Beside a gauge's measuring seat, the operator sometimes steadies a sample by hand. This part gives the sample a soft upright face to lean on and a ledge to stand on.

It mounts on the front of an upright plate, 8 mm thick. From the middle of that plate's four sunk mounting screws, x to the right and z up:
- M3 threads for this part at x = -12, z = 27 and z = -1;
- an aluminium tooling plate, 10 mm thick, begins at x = -0.5;
- M4 screws of the user, with 7 mm heads, sit at x = -26, and one more at x = -14, z = 35; all must stay free.

The face should be at least 40 mm tall and the ledge at least 5 mm deep. No screw head may touch the sample, and polished samples must not be scratched. Finger loads only. We need 100 a year.

Polished samples rule out bare metal, so the pad is acetal: soft enough not to scratch, smooth, and easy to mill. It is cut from plate in two set-ups, since a mould would make no sense for so simple a shape at 100 a year.

The pad is 14 mm wide. It lies between x = -19 and -5, which leaves 3.5 mm to the user's screw heads at x = -26 and 4.5 mm to the tooling plate.

It is 54 mm tall and 11 mm thick. The lowest 8 mm are 17 mm thick and form a ledge 6 mm deep, with 43 mm of full-width flat face above it, up to a notch in the top edge.

Two M3 screws sit in counterbores 6 mm deep, so their 3 mm heads lie 3 mm below the face and the sample slides over them. Under each head 5 mm of acetal remains.

The notch and the thickness follow from the pad's neighbours:
- A plain top edge, at z = 34, would overlap the user's screw head at x = -14, z = 35 by 2.5 mm. The round notch of 8 mm diameter is centred on that screw and cut right through, which leaves 0.5 mm round the head. 1 mm of acetal remains between the notch and the upper counterbore.
- The face of a pad 9 mm thick would lie 1 mm behind the tooling plate's, and a sample that overhangs the pad by more than 4.5 mm on that side could rub on bare aluminium. At 11 mm the face stands 1 mm proud of the tooling plate, so a sample held flat against it stays clear of the metal.

CAD program (CadQuery, mm):

```python
"""Guide pad. Its back lies on z = 0 and y points up; the origin is at the brief's x = -12, z = 7."""

import cadquery as cq

CLEARANCE = {2: 2.4, 3: 3.4, 4: 4.5, 5: 5.5, 6: 6.6}  # ISO 273 medium
COUNTERBORE = {3: 6.5, 4: 8, 5: 9.5, 6: 11}
PAD_W = 14
PAD_H = 54
PAD_T = 11  # 1 proud of the tooling plate beside it
PAD_TOE = (8, 17)
PAD_SCREWS = [(0, 20), (0, -8)]
PAD_NOTCH, PAD_NOTCH_D = (-2, 28), 8  # keeps the user's M4 screw at the top edge free

toe_h, toe_t = PAD_TOE
toe = cq.Workplane("XY", origin=(0, -PAD_H / 2, 0)).box(PAD_W, toe_h, toe_t, centered=(True, False, False))

pad = (
    cq.Workplane("XY")
    .box(PAD_W, PAD_H, PAD_T, centered=(True, True, False))
    .union(toe)
    .copyWorkplane(cq.Workplane("XY", origin=(0, 0, PAD_T)))
    .pushPoints(PAD_SCREWS)
    .cboreHole(CLEARANCE[3], COUNTERBORE[3], 6, PAD_T)
)
notch = cq.Workplane("XY").center(*PAD_NOTCH).circle(PAD_NOTCH_D / 2).extrude(PAD_T)

result = pad.cut(notch)
```
